- One of four uprights under a short roller conveyor. Heights are from the floor, in mm.
- A foot plate 5 thick is welded on below. The conveyor's side frame has its underside at 565.
- An 8 mm steel plate hangs down from the frame and lies flat against the leg's inner face. It has two M8 threads on the leg's middle line, at 485 and 525, and the leg is bolted to it from outside.
- Two cross members, 30 square, are welded between a pair of legs at 150 and 400.
- Load: 500 N downward per leg, plus knocks from pallet trucks and people.
- The conveyor is unbolted from its stands for transport, again and again.
- 1,200 a year.

Repeated bolting decides more here than the load. Square tube of S235, 40 x 40 x 2 mm, carries 500 N at under 2 MPa. Its flat faces suit both the hanging plate and the welded cross members. It is sawn to 560 mm, from the foot plate to the frame's underside.

A 2 mm wall would cave in if an M8 bolt pulled the tube's two sides together. So each bolt runs through a spacer sleeve. The outer wall has a 9 mm hole for the bolt alone, and the inner wall one of 13.25 mm, through which a 13 mm sleeve is pushed in. The sleeve then bears on the inside of the outer wall and directly on the hanging plate. With the sleeve in place, the bolt can be tightened fully every time the conveyor is put up.

A loose sleeve has 0.25 mm of play in its hole and can slide out whenever the leg is unbolted, and the next bolt would then crush the tube. So the sleeves are welded in. Before the leg is painted, each sleeve, of plain steel and 38 mm long, is pushed home against the outer wall, lined up with an 8 mm pin through the bolt's hole, and fixed to the inner wall by two weld tacks on its rim. They melt deep enough into both edges to hold once they are ground flush for the hanging plate.

Sawing and drilling are the only work before welding.

The model, in build123d:

```python
"""Leg."""

from build123d import *

CLEAR = {2: 2.4, 2.5: 2.9, 3: 3.4, 4: 4.5, 5: 5.5, 6: 6.6, 8: 9, 10: 11, 12: 13.5}  # ISO 273, medium
FRAME_Z = 565
LEG = 40
LEG_WALL = 2
LEG_FOOT = (70, 110, 5)
LEG_SLEEVE = 13  # keeps the bolts from crushing the tube, and is tacked into the inner wall before painting
LEG_BOLT_Z = (485, 525)
ADD, CUT = Mode.ADD, Mode.SUBTRACT
UPWARD = (Align.CENTER, Align.CENTER, Align.MIN)
X = Vector(1, 0, 0)


def facing(point, way, x=None):
    """A place whose z points along way."""
    return Plane(point, x_dir=x, z_dir=way).location


def disc(d, z0, z1, mode=ADD):
    with Locations((0, 0, z0)):
        Cylinder(d / 2, z1 - z0, align=UPWARD, mode=mode)


def slab(w, l, z0, z1, r=0, mode=ADD):
    """A centred rectangle with corners of radius r, from z0 to z1."""
    with BuildSketch(Plane.XY.offset(z0)) as outline:
        RectangleRounded(w, l, r) if r else Rectangle(w, l)
    add(extrude(outline.sketch, z1 - z0, mode=Mode.PRIVATE), mode=mode)


def drilled(d, depth):
    disc(d, -depth, 0, CUT)


def box_tube(w, h, wall, z0, z1):
    slab(w, h, z0, z1, 2 * wall)
    slab(w - 2 * wall, h - 2 * wall, z0, z1, wall, CUT)


with BuildPart() as leg:
    box_tube(LEG, LEG, LEG_WALL, LEG_FOOT[2], FRAME_Z)
    with Locations(*[facing((LEG / 2, 0, z), X) for z in LEG_BOLT_Z]):
        drilled(CLEAR[8], LEG)
        disc(LEG_SLEEVE + 0.25, -LEG, -LEG / 2, CUT)

result = leg.part
```
